Two lids on top of a pool robot give access to its filters; this is one of them. It must open with one wet finger, shut with a push and stay shut in the water. Coordinates: x from the robot's middle, y across, z from the floor.

- The opening runs from x = 44.5 to 155 and y = ±152 at z = 204, with outer corners of 75 mm radius and inner ones of 4 mm. Its walls lean outward by 1 degree going up. The lid continues the shell's dome, about z = 236 at the inner edge.
- A hinge bar turns about x = 138, z = 204.5, through 90 degrees. It is fixed to the lid at (121, ±28), on its upper face at z = 206.7.
- The inner edge's wall has two pockets at y = ±22, 14 mm wide and 1.7 mm deep at their top, under a ledge whose underside is at z = 211.
- Two stops end at z = 210, near x = 48, y = ±101.
- The filter's grip reaches z = 198.
- Full sun; 60,000 a year.

One finger has to do everything, so nothing is pressed to release the lid: lifting it frees it. Two sprung tabs carry barbs that catch about 1.1 mm under the ledge. Their upper faces slope at about 35 degrees, so a pull bends the tabs back, and a slope below does the same on shutting. Each tab is about 2 mm thick and 22 mm long: 1.5 × 2 × 1.1 / 22² is 0.7 % strain, low enough for daily use.

The lid is a 2.5 mm skin in ASA, for the sun, injection moulded to the dome's curve with a 0.9 mm gap all round at z = 204, which widens to 1.5 mm at the top of the inner edge. A notch 24 mm wide reaches 15 mm in from the inner edge, within a shallow scoop, and takes the finger between the two tabs. The scoop is 0.9 mm deep and leaves 1.6 mm of skin, also where the tabs hang.

Two bosses inside take the hinge bar's screws, each with a rib beside it. Two small feet meet the stops, so a push on the lid does not land on the barbs. The cavity reaches down beside the tabs to form the barbs without slides.

The part in FreeCAD (millimetres):

```python
"""Filter lid. A finger in its notch lifts it: the ramps of two sprung barbs hold it shut."""

import math
import FreeCAD as App
import Part
from FreeCAD import Vector

THIN = 2.5  # the lid's skin, before the scoop
FINE = 0.6  # draft of bosses, ribs, feet and screw holes
PILOT = 2.8  # cored hole for a 3.5 thread-forming screw
SKIN = [(14, 221, 222, 7), (30, 230, 229, 7), (52, 236, 238, 5.6), (80, 231, 238, 4.1), (98, 223, 221, 3.9), (114, 209, 210.5, 4.1),
        (131, 192, 200, 4.6), (146, 187, 190, 5), (170, 184, 185, 5), (186, 180, 183, 5), (196, 171, 177, 4.9), (201, 162, 167, 4.7),
        (205, 153, 151, 4.5), (218, 122, 120, 3.8), (230, 82, 82, 3), (238, 30, 30, 2.5)]
STRIP = 44.5  # half width of the bridge between the lids
WELL = [(STRIP, -152, 4), (155, -152, 75), (155, 152, 75), (STRIP, 152, 4)]
WELL_TOP = 204
LID_GAP = 0.9
HINGE_Z = 204.5
HINGE_T = 4.4
HINGE_SCREW_X = 121
HINGE_SCREW_Y = 28
LID_REST = WELL_TOP + 6
LATCH_Y = 22
LATCH_W = 16
LATCH_Z = 211
LATCH_BARB = 1.2


def slope(degrees):
    return math.tan(math.radians(degrees))


def rect(x0, x1, y0, y1, z):
    """A closed rectangular wire at height z."""
    return Part.makePolygon([Vector(x0, y0, z), Vector(x1, y0, z), Vector(x1, y1, z), Vector(x0, y1, z), Vector(x0, y0, z)])


def prism(x0, x1, y0, y1, z0, z1, draft):
    """A rectangular block from z0, where it has its size, to z1, narrowing by the draft."""
    d = abs(z1 - z0) * slope(draft)
    return Part.makeLoft([rect(x0, x1, y0, y1, z0), rect(x0 + d, x1 - d, y0 + d, y1 - d, z1)], True, True)


def peg(d, z0, z1, draft, at):
    """A round boss or hole of diameter d at z0, narrowing toward z1 by the draft."""
    height = abs(z1 - z0)
    return Part.makeCone(d / 2, d / 2 - height * slope(draft), height, Vector(*at, z0), Vector(0, 0, math.copysign(1, z1 - z0)))


def pilot(mouth, floor, at):
    """A cored hole for a thread-forming screw, with its size at half its depth."""
    return peg(PILOT + abs(floor - mouth) * slope(FINE), mouth, floor, FINE, at)


def uprights(solid, x):
    """The vertical edges of a solid at x."""
    return [e for e in solid.Edges if e.BoundBox.ZLength > 1 and abs(e.CenterOfMass.x - x) < 0.01]


def even(rows, count):
    """Rows at even steps along smooth curves that pass through the given ones without overshoot."""
    steps = [math.dist(a[:3], b[:3]) for a, b in zip(rows, rows[1:])]
    rates = [[(v - u) / h for u, v in zip(a, b)] for a, b, h in zip(rows, rows[1:], steps)]
    slopes = [rates[0], *([2 * p * q / (p + q) if p * q > 0 else 0 for p, q in zip(a, b)] for a, b in zip(rates, rates[1:])), rates[-1]]
    out = []
    for i in range(count):
        s, k = i * sum(steps) / (count - 1), 0
        while k < len(steps) - 1 and s > steps[k]:
            s, k = s - steps[k], k + 1
        t, h = s / steps[k], steps[k]
        out.append([(1 + 2 * t) * (1 - t) ** 2 * a + t * (1 - t) ** 2 * h * p + t * t * (3 - 2 * t) * b + t * t * (t - 1) * h * q
                    for a, b, p, q in zip(rows[k], rows[k + 1], slopes[k], slopes[k + 1])])
    return out


def plan_points(z, a, b, n, count=40):
    points = []
    for k in range(count):
        angle = math.radians(90 + 360 * k / count)
        c, s = math.cos(angle), math.sin(angle)
        r = 1 / (abs(c / a) ** n + abs(s / b) ** n) ** (1 / n)
        points.append(Vector(c * r, s * r, z))
    return points


def loop_through(points):
    curve = Part.BSplineCurve()
    curve.interpolate(Points=points, PeriodicFlag=True, Parameters=[float(k) for k in range(len(points) + 1)])
    return Part.Wire([curve.toShape()])


def skin(wall=0):
    """The robot's body as one smooth solid, or the room that a wall of that thickness leaves in it."""
    grid = [plan_points(*row) for row in even(SKIN, 36)]
    rings = []
    for i, ring in enumerate(grid):
        below, above = grid[max(i - 1, 0)], grid[min(i + 1, len(grid) - 1)]
        normals = [(ring[(k + 1) % len(ring)] - ring[k - 1]).cross(above[k] - below[k]).normalize() for k in range(len(ring))]
        points = [p - n * wall for p, n in zip(ring, normals)]
        if i in (0, len(grid) - 1):
            points = [Vector(p.x, p.y, ring[0].z - wall) for p in points]
        rings.append(loop_through(points))
    return Part.makeLoft(rings, True, False, False, 8)


edge, tip, low = STRIP + LID_GAP, STRIP - LATCH_BARB, LATCH_Z - 7
bosses, seat = [(HINGE_SCREW_X, y) for y in (-HINGE_SCREW_Y, HINGE_SCREW_Y)], HINGE_Z + HINGE_T / 2

(x0, y0, r0), _, (x1, y1, r1), _ = WELL
well = Part.makeBox(x1 - x0 - 2 * LID_GAP, y1 - y0 - 2 * LID_GAP, 250 - 185, Vector(x0 + LID_GAP, y0 + LID_GAP, 185))
well = well.makeFillet(r1 - LID_GAP, uprights(well, x1 - LID_GAP))
well = well.makeFillet(r0 - LID_GAP, uprights(well, x0 + LID_GAP))
lid = skin().common(well)

feet = [prism(STRIP + 2, STRIP + 8, y - 1.5, y + 1.5, 235, LID_REST, FINE) for y in (-101.2, 101.2)]
posts = [peg(7.8, 230, seat, FINE, p) for p in bosses]
ribs = [prism(x - 11, x, y - 1.2, y + 1.2, 230, seat, FINE) for x, y in bosses]
lid = lid.cut(skin(THIN).cut(feet + posts + ribs))

# finger scoop and notch
scoop = Part.makeLoft([Part.Wire([Part.Ellipse(Vector(STRIP, 0, z), a, b).toShape()]) for a, b, z in ((72, 56, 205), (80, 64, 245))], True, True)
notch = Part.makeBox(32, 24, 25, Vector(STRIP - 16, -12, 220))
notch = notch.makeFillet(7, uprights(notch, STRIP + 16))
lid = lid.cut([scoop.cut(skin(0.9)), notch])

room = skin(1.6)
for y in (-LATCH_Y, LATCH_Y):
    tab = Part.makeLoft([rect(edge + a, edge + b, y - w / 2, y + w / 2, z)
                         for a, b, w, z in ((-0.3, 1.6, LATCH_W - 0.8, low), (0.1, 2.2, LATCH_W, 238))], True, True)
    corners = [(edge + 0.5, low), (edge + 0.5, LATCH_Z + 0.8), (tip, LATCH_Z - 1), (tip, LATCH_Z - 2.2), (edge - 0.3, low)]
    profile = Part.makePolygon([Vector(x, y - LATCH_W / 2 + 2, z) for x, z in corners + corners[:1]])
    ramp = Part.Face(profile).extrude(Vector(0, LATCH_W - 4, 0))
    lid = lid.fuse([tab.common(room), ramp]).removeSplitter()

lid = lid.cut([pilot(HINGE_Z, HINGE_Z + 11.4, p) for p in bosses])

result = lid
Part.show(result)
```
